Seven screws hold a robot's arm, deep inside a hollow hub that swings above packed goods. Close the hub so that a screw that works loose can't fall out. The datum is the hub's open end face.

- Hub: 54 mm outside; a smooth seat 44 across and 8 deep, then a 43 bore.
- A notch in the hub's rim, 8 wide and 1.5 deep, admits a screwdriver.
- A fitter takes the cap off and puts it back without other tools or loose fixings.
- It swings with the arm, up to 900°/s.
- Dust and drips stay out.
- 600 a year.

One O-ring both seals the cap and holds it, so there is no screw that could itself fall on the goods.

The plug is 43.9 across and 7 long, and slides into the 44 seat with 1 mm to spare at its end. A groove 2 wide with a root of 41.45 takes a 41.5 x 1.5 ring and squeezes it by 15%. The disc outside is 53 across and 1.5 thick. It sits half a millimetre inside the hub's edge, where little can catch it, yet covers the notch, so a blade in the notch gets behind it.

The plug is bored out to 38, which leaves 1.7 mm of wall under the groove and brings the cap to about 8 g. Acetal turns cleanly, needs no finish and doesn't scratch the seat. At this number turning needs no mould.

CAD program (build123d, mm):

```python
"""Hub cap. Keeps loose bolts off the goods; it slides in, and its O-ring alone holds it. z = 0 at the hub's end."""

from functools import cache
from build123d import *

GLUE = 0.1
LEAD = 0.5
HUB = (54, -28, 28)
CAP_T, CAP_PLUG, CAP_WALL, CAP_RING, CAP_GROOVE = 1.5, (44, 7), 3, (41.5, 1.5), (3, 5)
CAP_SQUEEZE = 0.15


@cache
def barrel(diameter, start, end):
    """A cylinder on the z axis between two heights."""
    return Solid.make_cylinder(diameter / 2, abs(end - start), Plane.XY.offset(min(start, end)))


def sleeve(outside, bore, start, end):
    with BuildPart() as part:
        add(barrel(outside, start, end))
        add(barrel(bore, start, end), mode=Mode.SUBTRACT)
    return part.part


def circles(part, diameter):
    return part.edges().filter_by(GeomType.CIRCLE).filter_by(lambda edge: abs(2 * edge.radius - diameter) < 0.01)


def rims(part, *places):
    """The round edges (diameter, z) on the z axis."""
    return [edge for diameter, z in places for edge in circles(part, diameter) if (edge.arc_center - Vector(0, 0, z)).length < 0.01]


CAP_D = HUB[0] - 1
CAP_ROOT = CAP_PLUG[0] - 2 * (1 - CAP_SQUEEZE) * CAP_RING[1]

with BuildPart() as part:
    add([barrel(CAP_D, -CAP_T, 0), barrel(CAP_PLUG[0] - GLUE, 0, CAP_PLUG[1])])
    chamfer(rims(part, (CAP_D, -CAP_T), (CAP_PLUG[0] - GLUE, CAP_PLUG[1])), LEAD)
    add([barrel(CAP_PLUG[0] - 2 * CAP_WALL, 0, CAP_PLUG[1]), sleeve(CAP_D, CAP_ROOT, *CAP_GROOVE)], mode=Mode.SUBTRACT)

result = part.part
```
